A safety switch has to be held behind an instrument's front panel, where a pin on the shut door presses it. Positions are from the axis of a horizontal chamber 160 mm in diameter, x to the right and z up. The switch has an M12 barrel with two nuts 17 across flats, and its axis, parallel to the chamber's, lies at (60, −68). The support is the flat front face of a saddle that ends at x 48, with M4 threads at (18, −84) and (30, −84). The base plate lies at z −90. The plunger pushes rearward with 3 N, and the switch changes over within 1 mm of travel, so the mount may give no more than 0.1. It must touch neither chamber nor base. Dry air, 120 a year.

Both the switch and its support face forward, so a flat plate joins them without a bend. It is laser-cut from 5052, 3 thick, and left bare.

The outline starts as a rectangle of 56.5 × 30.5, which gives the nuts a full seat and stays 1 above the base. An arc of radius 81 cuts away what would meet the chamber, again with 1 to spare. Corners are rounded to 2.

Stiffness is ample. Taken as a strip 14 wide that stands out 30 from the nearer screw, the plate bends 3 × 30³ / (3 × 70,000 × 31.5) = 0.012 mm under the plunger's 3 N. In fact the saddle's face backs it to x 48. The switch's hole is 12.2, close to the barrel; depth is set with the two nuts. The M4 holes are 4.5. They are only 12 apart, so their play of 0.5 lets the plate's far end swing by 45.5 × 0.5 / 12 = 1.9, enough to touch base or chamber. The plate is therefore screwed on while the saddle stands on a flat surface, with a 1 mm shim under the plate's whole lower edge.

The model, in build123d:

```python
"""Door switch plate. Origin: the chamber's axis, level with the front saddle's face; x points right, y up (the brief's z) and z forward."""

from build123d import *

UP = (0, 0, 1)
REAR = (0, 1, 0)
RIGHT = (1, 0, 0)
ON_FACE = (Align.CENTER, Align.CENTER, Align.MIN)
CLEAR = {3: 3.4, 4: 4.5, 5: 5.5, 6: 6.6}
CHAMBER_D = 160
DOOR_SWITCH_AT = (60, -68)
SWITCH_PLATE_T, SWITCH_PLATE_EDGE, SWITCH_PLATE_SCREWS = 3, 5, [(u, -84) for u in (18, 30)]  # on the front saddle
BARREL_D = 12
BARREL_NUT = (17, 4)


def at(point, way=UP, across=None):
    """The place at point whose z axis points along way."""
    return Plane(origin=point, x_dir=across or (REAR if way[0] else RIGHT), z_dir=way).location


def drill(points, way, d, depth):
    """Holes in the part being built, entering at points along way."""
    with Locations(*[at(p, way) for p in points]):
        Cylinder(d / 2, depth, align=ON_FACE, mode=Mode.SUBTRACT)


(u, w), r = DOOR_SWITCH_AT, BARREL_NUT[0] / 2 + 1
left, under = (v - SWITCH_PLATE_EDGE for v in SWITCH_PLATE_SCREWS[0])
with BuildPart() as plate:
    with BuildSketch() as outline:
        with Locations((left, under)):
            Rectangle(u + r - left, w + r - under, align=Align.MIN)
        Circle(CHAMBER_D / 2 + 1, mode=Mode.SUBTRACT)
        fillet(outline.vertices(), 2)
    extrude(amount=SWITCH_PLATE_T)
    drill([(x, y, 0) for x, y in SWITCH_PLATE_SCREWS], UP, CLEAR[4], SWITCH_PLATE_T)
    drill([(u, w, 0)], UP, BARREL_D + 0.2, SWITCH_PLATE_T)

result = plate.part
```
